- Shaft of a 400 W motor: 3.8 N m peak, 5000 rpm at most.
- Datum: the motor's mounting face, plus outward, in mm.
- Customer's pulley: 14 h6, plain, from the pilot's end at +3 to +30. The belt pulls 245 N across at +30, with 98 N inward.
- Oil seal for 15 mm; its lip runs at about +0.7.
- Front bearing 15 x 35 x 11, from -8 to -19, fitted from the front.
- Rotor stack, bore 16, with its end rings, from -23.8 to -69.8, fitted from the rear.
- Rear bearing 12 x 28 x 8, from -74.2 to -82.2.
- Encoder hub, bore 8, behind that bearing. It clamps the bearing's inner ring by an M3 screw on the axis, and its bore is closed at -88.3.
- 60,000 a year.

Parts arrive from both ends, so the shaft steps down both ways from a 20 mm collar between -19 and -23.8. The front bearing stops on one side of it and the rotor's end ring on the other.

The worst bending is at the front bearing: 245 N x 43.5 mm = 10.7 N m, or 32 MPa in 15 mm. C45 is ample. It is cold-formed near to shape, turned, hardened where the seal runs, and ground.

The seal track is 14.96 mm, so the bearing slides over it and grips only on its own k5 seat. A 1.5 mm ramp leads the lip on. Under the rotor the shaft is knurled to 16.06 mm for a press fit.

The rear seat ends 0.3 mm short of the bearing's face, so the hub lands on the ring and not on the shaft. The 8 mm stub ends at -88, clear of the hub's floor, with an M3 thread 8 mm deep.

The model, in CadQuery:

```python
"""Shaft."""

import math
import cadquery as cq

LEAD_IN = 0.3
PILOT_H = 3
OUTPUT_D, OUTPUT_L = 14, 30
M3 = (3, 0.5)
FRONT_BEARING, REAR_BEARING = (15, 35, 11), (12, 28, 8)
FRONT_BEARING_Z, REAR_BEARING_Z = -19, -82.2
CLIP_Z = REAR_BEARING_Z + REAR_BEARING[2]
SHEET, SHEETS = 0.35, 120  # of stator and rotor alike
STACK = SHEET * SHEETS
STACK_FRONT = -25.8
STACK_REAR = STACK_FRONT - STACK
ROTOR_BORE = 16
BALANCE_T = 2
ROTOR_PRESS, BEARING_PRESS, SEAL_TRACK_UNDER = 0.06, 0.005, 0.04  # the bearing seats are drawn at the middle of k5
COLLAR_D, NECK_D, STUB_D, STUB_PLAY = 20, 14.5, 8, 0.02
SHAFT_END_Z, SHAFT_TAP, SHAFT_DRILL = -88, 8, 10.5


def tan(degrees):
    return math.tan(math.radians(degrees))


COLLAR_Z, CORE_END_Z = STACK_FRONT + BALANCE_T, STACK_REAR - BALANCE_T - 1
SEAL_TRACK_Z = FRONT_BEARING_Z + FRONT_BEARING[2] + 1
SHAFT_STEPS = [  # diameter, and the z of its front and rear ends
    (OUTPUT_D, OUTPUT_L, PILOT_H),
    (FRONT_BEARING[0] - SEAL_TRACK_UNDER, PILOT_H, SEAL_TRACK_Z),
    (FRONT_BEARING[0] + BEARING_PRESS, SEAL_TRACK_Z, FRONT_BEARING_Z),
    (COLLAR_D, FRONT_BEARING_Z, COLLAR_Z),
    (ROTOR_BORE + ROTOR_PRESS, COLLAR_Z, CORE_END_Z),  # knurled
    (NECK_D, CORE_END_Z, CLIP_Z),
    (REAR_BEARING[0] + BEARING_PRESS, CLIP_Z, REAR_BEARING_Z + LEAD_IN),
    (STUB_D - STUB_PLAY, REAR_BEARING_Z + LEAD_IN, SHAFT_END_Z),
]
SHAFT_CHAMFER, SEAL_RAMP, CENTRE_DEEP = 0.5, 1.5, 2.2

output, track, front, collar = SHAFT_STEPS[:4]
points = [(0, OUTPUT_L - CENTRE_DEEP), (CENTRE_DEEP * tan(30), OUTPUT_L), (output[0] / 2 - SHAFT_CHAMFER, OUTPUT_L), (output[0] / 2, OUTPUT_L - SHAFT_CHAMFER), (output[0] / 2, output[2]),
          (track[0] / 2, track[1] - SEAL_RAMP), (track[0] / 2, track[2]), (front[0] / 2, front[1] - LEAD_IN), (front[0] / 2, front[2]),
          (collar[0] / 2 - LEAD_IN, collar[1]), (collar[0] / 2, collar[1] - LEAD_IN)]
for (d, _, end), (smaller, _, _) in zip(SHAFT_STEPS[3:], SHAFT_STEPS[4:] + [(0, 0, 0)]):
    points += [(d / 2, end + LEAD_IN), (d / 2 - LEAD_IN, end), (smaller / 2, end)]

shaft = cq.Workplane("XZ").polyline(points).close().revolve(360, (0, 0, 0), (0, 1, 0))
shaft_end = cq.Workplane("XY", origin=(0, 0, SHAFT_END_Z))
shaft = shaft.cut(shaft_end.circle(M3[0] / 2).extrude(SHAFT_TAP))
shaft = shaft.cut(shaft_end.circle((M3[0] - M3[1]) / 2).extrude(SHAFT_DRILL))

result = shaft
```
